A robot mower's outdoor charging station needs an inner rear wall, 60,000 a year, that holds two adhesive camera targets upright before the parked mower and hides the supply lead. With x from the station's middle, y rearward from the two floor screws and z up from the base plate, those screws stand at x = ±45, two more come through the hood's roof (underside z = 318) at x = ±140, y = 35, and the targets, 54 wide and 130 high, are centred at x = ±94, z = 70; the lead enters by a hatch in the hood's right side (y = 26, 23 wide, 38 high), whose foot reaches in to x = 166, and leaves through the roof at x = 110, y = 35. The hood's sides stand at x = ±188 below and ±185 above, its back at y = 63 and the mower's nose at y = -62; it carries little more than its own weight, in sun and rain.

The wall must be flat where the targets stick and stand years of sun, so it is moulded in ASA. I make it one deep cup, open at the foot, with 3 mm walls: the closed top and returned sides keep a 318 mm high wall straight without a frame.

A cup this deep must leave its mould, so every side leans by 0.6°, which takes 3.3 mm off each side at the top. The targets lean back by the same 0.6°. The flat middle is about 244 mm wide, just past the targets' outer edges at x = ±121; beyond it the wall comes forward by 27 mm on each side.

The top is closed, so no driver reaches a floor screw inside. Two gusseted feet stand in front of the wall instead. The roof screws enter two bosses under the top. A notch in the right side, 36 mm wide at its top and 42 high, lets the hatch's foot and socket in; its edges lean by 3° so that the mould's halves shut on each other.

The part in build123d (millimetres):

```python
"""Column. The hood's inner rear wall, which carries the docking targets.
The hood is called the tower here. The floor screws stand at y = 545 and the base plate's top at z = 36, so take these off for the brief's y and z."""

import math
from build123d import *

WALL = 3
RIB = 1.8
DRAFT, RIB_DRAFT, SHUT_DRAFT = 1, 0.6, 3  # the last is for a window's edge, where the mould's halves shut on each other
BOSS_D, PILOT_D, CLEAR_D = 8, 3.2, 4.3  # for 3.9 thread-forming screws
RAIL_TOP = 36
TOWER_TOP, TOWER_DRAFT = 357, 0.6
HATCH_Y = 571
HATCH_TOP = 74
COLUMN = [(124, 555, 8), (183, 528, 4), (185, 603, 5)]
BOLTS_IN_PLATE = {"column": [(45, 545)], "tower": [(32, 623), (88, 623)], "hatch": (172, HATCH_Y)}
COLUMN_SCREW = (140, 580)
DOCK_LEAD = (110, 580)


def lean(height, draft=DRAFT):
    return abs(height) * math.tan(math.radians(draft))


def both(half):
    """The right half's corners or places, and their mirror images."""
    return [*half, *[(-c[0], *c[1:]) for c in reversed(half) if c[0]]]


def oblong(w, l, r, x=0, y=0):
    return [(x + w / 2, y - l / 2, r), (x + w / 2, y + l / 2, r), (x - w / 2, y + l / 2, r), (x - w / 2, y - l / 2, r)]


def outline(corners, inset=0, z=0):
    """The wire through anticlockwise corners (x, y, radius), drawn in by inset."""
    points, turns = [Vector(c[0], c[1], z) for c in corners], []
    for k, p in enumerate(points):
        a, b = (p - points[k - 1]).normalized(), (points[(k + 1) % len(points)] - p).normalized()
        side, left = math.copysign(1, a.cross(b).Z), Vector(-a.Y - b.Y, a.X + b.X).normalized()
        cos = math.sqrt((1 + a.dot(b)) / 2)
        p, r = p + left * (inset / cos), corners[k][2] and max(corners[k][2] - side * inset, 0.5)
        reach = r * math.sqrt(1 - cos * cos) / cos
        turns.append((p - a * reach, p + left * (side * r * (1 / cos - 1)), p + b * reach, r))
    edges = []
    for k, (start, mid, end, r) in enumerate(turns):
        edges += [Edge.make_line(turns[k - 1][2], start)] + ([Edge.make_three_point_arc(start, mid, end)] if r else [])
    return Wire(edges)


def stack(corners, *levels):
    """A solid through one outline at levels (z, inset)."""
    return Solid.make_loft([outline(corners, inset, z) for z, inset in levels], ruled=True)


def prism(corners, z0, z1, inset=0, draft=DRAFT):
    """Narrows from z0 to z1 by its draft."""
    return stack(corners, (z0, inset), (z1, inset + lean(z1 - z0, draft)))


def cone(at, z0, z1, d, draft=RIB_DRAFT):
    """d across at z0, narrowing toward z1; a negative draft widens it."""
    plane = Plane((*at[:2], z0), x_dir=(1, 0, 0), z_dir=(0, 0, z1 - z0))
    if not draft:
        return Solid.make_cylinder(d / 2, abs(z1 - z0), plane)
    return Solid.make_cone(d / 2, d / 2 - lean(z1 - z0, draft), abs(z1 - z0), plane)


def pin(at, z0, z1, d):
    return cone(at, z0, z1, d, 0)


def boss(at, tip, root, d=BOSS_D):
    return cone(at, tip, root, d, -RIB_DRAFT)


def rib(a, b, tip, root, t=RIB):
    """A drafted wall from a to b, t thick at its tip."""
    a, b = Vector(*a[:2]), Vector(*b[:2])
    n = Vector(a.Y - b.Y, b.X - a.X).normalized() * (t / 2)
    return prism([(p.X, p.Y, 0) for p in (a - n, b - n, b + n, a + n)], tip, root, draft=-RIB_DRAFT)


def side_cut(corners, x0=-400, x1=400):
    """An outline in (y, z), drawn along x from x0 to x1."""
    return Solid.extrude(Plane.YZ.offset(x0) * Face(outline(corners)), (x1 - x0, 0, 0))


def edges_at(shape, z, rise=0):
    """The edges that lie level at z, or in the plane that rises from there with y."""
    return [e for e in shape.edges() if all(abs((e @ t).Z - z - rise * (e @ t).Y) < 0.01 for t in (0, 0.4, 1))]


def rounded(solid, radius, z, rise=0):
    return solid.fillet(radius, edges_at(solid, z, rise))


TOWER_CEILING = TOWER_TOP - WALL


def doorway(w, top, r, middle=0, foot=0):
    """The corners of an opening in a wall's foot, w wide at its top; its sides lean for the mould"""
    return [(middle + x, z, radius) for x, z, radius in both([(w / 2 + lean(top - foot, SHUT_DRAFT), foot, 0), (w / 2, top, r)])]


def feet(name, way):
    """Gusseted feet for the named screws, which stand behind (1) or before (-1) their wall."""
    return [s for x, y in both(BOLTS_IN_PLATE[name]) for s in (prism(oblong(20, 22, 2, x, y - 3 * way), RAIL_TOP, RAIL_TOP + WALL),
                                                               *[rib((x + v, y - 12 * way), (x + v, y + 5 * way), RAIL_TOP + 16, RAIL_TOP + 1) for v in (-8, 8)])]


def column_body(depth=0):
    levels = [(RAIL_TOP - depth, depth), (TOWER_CEILING - depth, depth + lean(TOWER_CEILING - RAIL_TOP, TOWER_DRAFT))]
    return Solid.make_loft([outline(both([(x, y, max(r, inset + 2.5)) for x, y, r in COLUMN]), inset, z) for z, inset in levels], ruled=True)


def column_notch():
    """Behind the cable hatch."""
    return side_cut(doorway(36, HATCH_TOP + 4, 4, HATCH_Y), 175, 250)


with BuildPart() as column:
    add(column_body())
    add(feet("column", -1))
    add([rounded(column_body(WALL), WALL / 2, TOWER_CEILING - WALL), column_notch()], mode=Mode.SUBTRACT)
    add([boss(p, TOWER_CEILING - 14, TOWER_CEILING - 1) for p in both([COLUMN_SCREW])])
    add([*[cone(p, TOWER_TOP, TOWER_CEILING - 12, PILOT_D) for p in both([COLUMN_SCREW])], pin(DOCK_LEAD, 340, 360, 10), *[pin(p, 30, 40, CLEAR_D) for p in both(BOLTS_IN_PLATE["column"])]], mode=Mode.SUBTRACT)

result = column.part
```
